- Job: lead sound from a duct in a plastic front to a microphone port in a circuit board, with no leak into the case, where a loudspeaker plays.
- On the front side it meets a flat mesh disc of diameter 4.2 over a duct 1.5 mm square.
- On the rear side it meets the bare board, with a port of diameter 0.5 on the same axis.
- Mesh and board stand 1.2 mm apart once the board is screwed down.
- Mesh and ring lie in a pocket of the front, 4.6 mm wide, with a round end away from the display and open toward it.
- The edge of a glass display passes 2.35 mm from the axis, or 2.15 mm when the display is pushed over in its own pocket, and must not be touched.
- 800 a year, dropped into place by hand.

A leak here would let the companion hear its own loudspeaker, so the ring must press on both faces all the way round. Silicone of 40 Shore A is soft enough for the board's screws to squeeze. From a 1.5 mm sheet it closes to 1.2 mm, or 20%.

The outside is 3.6 mm, and as cut it passes the glass with 0.55 mm to spare while ring and display are centred. Squeezed, it bulges by about 0.2 mm. A ring as wide as the 4.2 mm mesh would then reach 2.3 mm from the axis, and a display pushed over to 2.15 mm would be touched, by 0.15 mm. The designer of the front is asked to bring the pocket down from 4.6 to 4.0 mm, and the mesh from 4.2 to 3.6 mm to fit it. In the wider pocket the ring could lie 0.5 mm off axis and cover part of the port. On the axis the squeezed ring reaches 2.0 mm and clears by 0.15 mm, but the pocket is open toward the display, and a ring lying 0.2 mm nearer would touch. So it is laid against the round end of the pocket, 0.2 mm off axis and away from the display. There it reaches 1.8 mm and clears by 0.35 mm, or by 0.15 mm if its bulge pushes it back to the axis; whether it stays clear is to be tested. The bore is 1.5 mm, as wide as the duct. The port is only 0.5 mm, so the squeezed ring can still sit about 0.3 mm off axis before it begins to cover it. That leaves a wall of 1.05 mm, 70% of the ring's height, so it squashes and does not fold.

It is a plain flat ring, the same either way up, and is laser-cut from the sheet.

The part in CadQuery (millimetres):

```python
"""Microphone boot."""

import cadquery as cq

BOOT_D = 3.6  # leaves room beside the display for the bulge
BOOT_BORE = 1.5
BOOT_T = 1.5

result = (
    cq.Workplane("XY")
    .circle(BOOT_D / 2)
    .circle(BOOT_BORE / 2)
    .extrude(BOOT_T)
)
```
